Chassis for cell and circuit board inside a tubular bike light; 30,000 a year. Datum: the light's axis and the head-tube seam, forward positive.

- Bores: tube 24 mm at both ends; head 23.8 mm from +13 to a bulkhead at +29.2. Between the tube's end at +10 and a cone from +12, the bore is at least 26 mm. The chassis must not shift lengthwise. Cap floor at −66.5.
- Cell: 19 × 69 mm, 47 g, centred at −14 and 2.2 below the axis, with 2 mm of foam at each end. Three 1.2 mm leads rise from its rear to the board. Two bands of tape, 12 mm wide and 0.1 mm thick, hold the cell up in the chassis and pass under the board.
- Board: 14 mm wide, underside 8.5 above the axis, on 2.2 mm tapping screws at −53.5 and +25.5. A 9 × 3.3 mm USB-C socket hangs under its rear end.
- Two 1.2 mm LED leads run back beside the board.

Loads: 5 N from a push-button at +21, and drops. It must resist fire.

Because a lithium cell lies right under live electronics, the material is flame-retardant PC-ABS. It is injection moulded, with the cell entering from below and the board going on top.

A 1.1 mm roof separates the two. Its flat top lies 0.1 mm under the board, and its sides slope at 55°, which leaves room for the LED's leads. The bay is 73 mm long: cell plus foam. Notches at its rear pass the cell's leads.

At each end an open trough holds a 4.6 mm screw boss, backed by a 1.2 mm rib so that the cell does not push it over in a fall. The rear wall has a 9.4 × 3.7 mm window for the charging socket.

The body's 11.8 mm radius clears the head by 0.1 mm and the tube by 0.2 mm. Two fins, 1.8 mm thick, reach a radius of 12.8 mm. The chassis is trapped between the tube's end, 0.2 mm behind the fins, and the bulkhead, which the body's front touches. The body ends 1 mm short of the cap. Sharp inside corners in the thin walls need a drop test.

The model, in CadQuery:

```python
"""Carrier. A trough at each end, open upward, and between them a roof that takes the cell from below."""

import cadquery as cq
from math import radians, sin, tan

LEAST_DRAFT = 0.6
PLAY = 0.2
SHUT_OFF = 5  # the lean of faces along which a mould's steel shuts on steel
BODY_D = 30
TUBE_L = 55.5
SPIGOT_L = 10
SINK_FROM, SINK_TO = 29.2, 34  # the head's bulkhead is the heat sink
CELL_L = 69
CELL_Y = -14
FOAM_ROOM = 2
TAPE_T = 0.1
CARRIER_R, CARRIER_WALL, CROSS_T, RIB_TOP = 11.8, 1.1, 1.2, 3.5
ROOF_W, ROOF_TOP, ROOF_ANGLE = 22.8, 8.4, 55  # the roof lies between cell and board; the LED's leads run along its slope
FIN_X, FIN_R, FIN_T = 9.4, 12.8, 1.8  # two fins, which the tube's end traps
BOSSES_Y = (-53.5, 25.5)
BOSS_D = 4.6
BOARD_SCREW_L = 6.5
PILOT_D = 1.8
LEAD_X = 4.4
LEAD_D = 1.2
USB_W = 9
USB_H = 3.3
CARRIER_Y = -TUBE_L - SPIGOT_L
BOARD_Z = ROOF_TOP + TAPE_T
BAY_FROM, BAY_TO = (CELL_Y + side * (CELL_L / 2 + FOAM_ROOM) for side in (-1, 1))
PORT = (USB_W + 2 * PLAY, USB_H + 2 * PLAY, 0.6)


def across(y):
    """The plane square to the torch at y, facing forward, with its own Y upward."""
    return cq.Workplane(cq.Plane((0, y, 0), (-1, 0, 0), (0, 1, 0)))


def roof(inset):
    """The section of the carrier over the cell."""
    half, top = ROOF_W / 2 - inset / sin(radians(ROOF_ANGLE)), ROOF_TOP - inset
    half_top = half - top / tan(radians(ROOF_ANGLE))
    return [(-half, 0), (half, 0), (half_top, top), (-half_top, top)]


def drafted(rear, front, height, opening):
    """The side view of a room that widens toward its opening, upward (1) or downward (-1)."""
    rear, front = rear - 0.125, front + 0.125
    lean = height * tan(radians(LEAST_DRAFT))
    z = opening * height / 2
    return [(rear, z), (front, z), (front - lean, -z), (rear + lean, -z)]


def lead_notches():
    """The room for the cell's leads, through the carrier's roof and the rear wall of its bay."""
    notch_x = LEAD_X - LEAD_D
    width, depth = BODY_D / 2 - notch_x, 2 * FOAM_ROOM
    spread = 2 * CARRIER_R * tan(radians(SHUT_OFF))
    return (
        cq.Workplane("XY", origin=(notch_x + width / 2, BAY_FROM, RIB_TOP))
        .rect(width, depth)
        .workplane(offset=CARRIER_R)
        .rect(width + spread, depth + spread)
        .loft(ruled=True)
        .mirror("YZ", (0, 0, 0), union=True)
    )


r, inner, height, length = CARRIER_R, CARRIER_R - CARRIER_WALL, 2 * CARRIER_R + 1, SINK_FROM - CARRIER_Y

trough_section = (
    cq.Workplane("XZ")
    .circle(inner)
    .extrude(-CARRIER_Y, both=True)
    .union(cq.Workplane("XZ").moveTo(0, BODY_D / 2).rect(BODY_D, BODY_D).extrude(-CARRIER_Y, both=True))
)
troughs = (
    cq.Workplane("YZ")
    .polyline(drafted(CARRIER_Y + CROSS_T, BAY_FROM - CROSS_T, height, 1))
    .close()
    .polyline(drafted(BAY_TO + CROSS_T, SINK_TO, height, 1))
    .close()
    .extrude(BODY_D, both=True)
    .intersect(trough_section)
)

bay = (
    across(CELL_Y)
    .polyline(roof(CARRIER_WALL))
    .close()
    .extrude(CELL_L, both=True)
    .union(across(CELL_Y).moveTo(0, -BODY_D / 2).rect(BODY_D, BODY_D).extrude(CELL_L, both=True))
    .intersect(
        cq.Workplane("YZ")
        .polyline(drafted(BAY_FROM, BAY_TO, height, -1))
        .close()
        .extrude(BODY_D, both=True)
    )
)

over_roof = (
    across(CARRIER_Y + 2 * CROSS_T)
    .moveTo(0, BODY_D / 2)
    .rect(BODY_D, BODY_D)
    .extrude(length)
    .cut(across(CARRIER_Y + 2 * CROSS_T).polyline(roof(0)).close().extrude(length))
)
fins = (
    cq.Workplane("XY", origin=(0, SPIGOT_L + PLAY + FIN_T / 2, 0))
    .rarray(BODY_D / 2 + FIN_X, 1, 2, 1)
    .rect(BODY_D / 2 - FIN_X, FIN_T)
    .extrude(r, taper=LEAST_DRAFT)
)
carrier = (
    across(CARRIER_Y)
    .circle(r)
    .extrude(length)
    .cut(over_roof)
    .union(fins)
    .intersect(cq.Workplane("XZ").circle(FIN_R).extrude(length, both=True))
    .cut(troughs)
    .cut(bay)
    .cut(lead_notches())
)

# ribs back the bosses against the cell in a fall
for rear, front in ((CARRIER_Y + CROSS_T / 2, BOSSES_Y[0]), (BOSSES_Y[1], SINK_FROM)):
    rib = (
        cq.Workplane("XY", origin=(0, (rear + front) / 2, -inner))
        .rect(CROSS_T, front - rear)
        .extrude(inner + RIB_TOP, taper=LEAST_DRAFT)
    )
    carrier = carrier.union(rib)

for y in BOSSES_Y:
    boss = cq.Solid.makeCone(BOSS_D / 2 + 0.3, BOSS_D / 2, BOARD_Z + inner, cq.Vector(0, y, -inner))
    core = cq.Solid.makeCone(1.6, 1.2, FIN_R, cq.Vector(0, y, -FIN_R))
    pilot = cq.Workplane("XY", origin=(0, y, BOARD_Z)).circle(PILOT_D / 2).extrude(-BOARD_SCREW_L)
    carrier = carrier.union(cq.Workplane(obj=boss)).cut(cq.Workplane(obj=core)).cut(pilot)

port_w, port_h, port_r = PORT
port = (
    across(CARRIER_Y)
    .center(0, BOARD_Z - USB_H / 2)
    .rect(port_w, port_h)
    .extrude(2 * CROSS_T)
    .edges("|Y")
    .fillet(port_r)
)
carrier = carrier.cut(port)

result = carrier
```
